This block sits in the middle of an adjustable thigh link and also carries the lever by which the hip is driven.

Datum: the mid-plane between the link's members, and the block's underside.
- From above come two fixed tubes, 20 mm in diameter, 14 mm ahead of and behind the mid-plane, ending at 42 mm height.
- Two 16 mm rods slide inside them and leave through the underside. A separate cap, up to 42 mm high, clamps them from one side with two M6 screws.
- The lever is two level 16 mm rods pointing back, 8 and 36 mm below the underside. Their sockets open 70 mm behind the mid-plane.
- A knee block 40 mm wide may touch the underside and reaches 27 mm back. Its upper rear edge is rounded to a radius of 9 mm.

The drive pulls with 400 N, and with 610 N at its peak, 115 mm behind the mid-plane. It sits beside the leg, 41 mm from the middle of the block's width, on the left or on the right, as the block serves both legs. Twenty a year.

All the bores have to line up, so the block is milled from one piece of 6061, 40 mm wide and, without its boss, 70 mm high. Each pair of rod and tube shares an axis: a 16.05 mm bore right through, opened to 20.1 mm for the upper 28 mm, where the tube is bonded.

A step over the lower 42 mm then removes half the width and opens the rod bores, so the cap can press on the rods. Two M6 threads for it lie between them, 10 and 32 mm up.

Behind, a boss drops past the knee block with 1 mm to spare. It has two 30 mm deep sockets for the lever rods, each with a cross screw. The boss joins the block over a height of 28 mm. Counting only the half width left by the step, the drive's peak of 610 × 0.087 = 53 N m gives about 20 MPa there. As it pulls up to 41 + 10 = 51 mm beside the middle of that half, it also twists it with 610 × 0.051 = 31 N m, which adds about 12 MPa of shear. Together that is √(20² + 3 × 12²) = 29 MPa, far below the 240 MPa at which 6061-T6 yields.

The part in FreeCAD (millimetres):

```python
"""Thigh clamp. y = 0 is the mid-plane, and +y points back; the block's underside is z = 68."""

import math

import FreeCAD as App
import Part
from FreeCAD import Vector

X, Y, Z = Vector(1, 0, 0), Vector(0, 1, 0), Vector(0, 0, 1)
SIDES = (-1, 1)  # the two signs of a pair
LEAD_IN = 0.5
BLOCK, BLOCK_HALF, BLOCK_FILLET = 40, 27, 9  # width across the leg, half depth, inside radius
ROD_D = 16
ROD_PITCH = 28
ROD_PLAY = 0.05
ROD_GRIP = 28
ROD_SCREW_AT = 14
ROD_BORE = ROD_GRIP + 2
LINK_TUBE_D = 20
BOND_GAP = 0.1
CAP_HEIGHT = 42
CAP_R = 5
CAP_SCREW_PITCH = 22
KNEE_BLOCK_TOP = 68
LEVER_ROOT = 70
LEVER_Z = 46
CLAMP_SLIT = 1.5
CLEARANCE = {3: 3.4, 4: 4.5, 5: 5.5, 6: 6.6, 8: 9, 10: 11}


def drilled(at, way, d, depth, mouth=0):
    hole = Part.makeCylinder(d / 2, depth, at, way)
    if mouth:
        hole = hole.fuse(Part.makeCone(mouth / 2, d / 2 - 0.5, (mouth - d) / 2 + 0.5, at, way))
    return hole


def clear(at, way, m, depth):
    return drilled(at, way, CLEARANCE[m], depth)


def reamed(at, way, d, depth):
    return drilled(at, way, d, depth, d + 2 * LEAD_IN)


def tapped(at, way, m, depth):
    return drilled(at, way, m, depth)


def counterbored(at, way, d, depth):
    return drilled(at, way, d, depth)


def outline(*corners):
    """A face on the block's -x side from corners (y, z) or (y, z, radius)."""
    points = [Vector(-BLOCK / 2, c[0], c[1]) for c in corners]
    bends = []  # start, middle and end of each corner
    for i, corner in enumerate(corners):
        p = points[i]
        if len(corner) == 2:
            bends.append((p, p, p))
            continue
        radius = corner[2]
        back = (points[i - 1] - p).normalize()
        ahead = (points[(i + 1) % len(points)] - p).normalize()
        half = back.getAngle(ahead) / 2
        inward = (back + ahead).normalize()
        bends.append((p + back * (radius / math.tan(half)),
                      p + inward * (radius / math.sin(half) - radius),
                      p + ahead * (radius / math.tan(half))))
    edges = []
    for i, (start, middle, end) in enumerate(bends):
        edges.append(Part.LineSegment(bends[i - 1][2], start).toShape())
        if len(corners[i]) == 3:
            edges.append(Part.Arc(start, middle, end).toShape())
    return Part.Face(Part.Wire(edges))


def milled_block(shape, width, holes):
    """A side outline (y, z), as wide as given about x = 0, with its holes."""
    block = shape.extrude(X * width)
    for hole in holes:
        block = block.cut(hole)
    return block


ROD_OFFSETS = [side * ROD_PITCH / 2 for side in SIDES]
SINK = (10, 6)  # counterbore for the M5 cross screws


def cross_screw(at, thread_depth):
    left, right = at - X * (BLOCK / 2), at + X * (BLOCK / 2)
    return [counterbored(left, X, *SINK), clear(left, X, 5, (BLOCK - CLAMP_SLIT) / 2), tapped(right, -X, 5, thread_depth)]


def rod_socket(mouth, way, d):
    """A reamed bore for a lever rod, which is bonded in it, and the cross screw that pins it."""
    return [reamed(mouth, way, d + ROD_PLAY, ROD_BORE), *cross_screw(mouth + way * ROD_SCREW_AT, BLOCK / 2 - 6)]


def sockets(mouths, d=ROD_D):
    return [hole for mouth, way in mouths for hole in rod_socket(mouth, way, d)]


LINK_CLAMP_HEIGHT = CAP_HEIGHT + ROD_GRIP
CAP_SCREW_Z = [(CAP_HEIGHT + side * CAP_SCREW_PITCH) / 2 for side in SIDES]


def link_clamp_holes(low):
    mouths = [Vector(0, y, low + LINK_CLAMP_HEIGHT) for y in ROD_OFFSETS]
    return [*[drilled(at, -Z, ROD_D + ROD_PLAY, LINK_CLAMP_HEIGHT + 2) for at in mouths],
            *[drilled(at, -Z, LINK_TUBE_D + BOND_GAP, ROD_GRIP, LINK_TUBE_D + 2 * LEAD_IN) for at in mouths],
            *[tapped(Vector(BLOCK / 2, 0, low + z), -X, 6, BLOCK / 2) for z in CAP_SCREW_Z]]


def cap_room(low, closed):
    """The step for the cap, open below and to one side; closed is the side, in y, on which the block goes on."""
    edge, top = closed * (BLOCK_HALF + 1), low + CAP_HEIGHT
    return outline((-edge - closed * CAP_R, low - BLOCK_FILLET), (edge, low - BLOCK_FILLET), (edge, top, CAP_R), (-edge - closed * CAP_R, top))


LEVER_MOUTHS = [(Vector(0, LEVER_ROOT, LEVER_Z + z), -Y) for z in ROD_OFFSETS]
THIGH_CLAMP_HOLES = link_clamp_holes(KNEE_BLOCK_TOP) + sockets(LEVER_MOUTHS)


def thigh_clamp_outline():
    """A boss behind it carries the hip actuator's lever, which so stays where it is at every length."""
    low, top = KNEE_BLOCK_TOP, KNEE_BLOCK_TOP + LINK_CLAMP_HEIGHT
    return outline((-BLOCK_HALF, low, 2), (BLOCK_HALF + 1, low, BLOCK_FILLET), (BLOCK_HALF + 1, LEVER_Z - BLOCK_HALF, 2), (LEVER_ROOT, LEVER_Z - BLOCK_HALF, 3), (LEVER_ROOT, LEVER_Z + BLOCK_HALF, 3),
                   (BLOCK_HALF, low + ROD_GRIP, BLOCK_FILLET), (BLOCK_HALF, top, 2), (-BLOCK_HALF, top, 2))


shape = thigh_clamp_outline()
low = KNEE_BLOCK_TOP
closed = 1
holes = THIGH_CLAMP_HOLES

block = milled_block(shape, BLOCK, holes)
block = block.cut(cap_room(low, closed).extrude(X * (BLOCK / 2)))

result = block.removeSplitter()
Part.show(result)
```
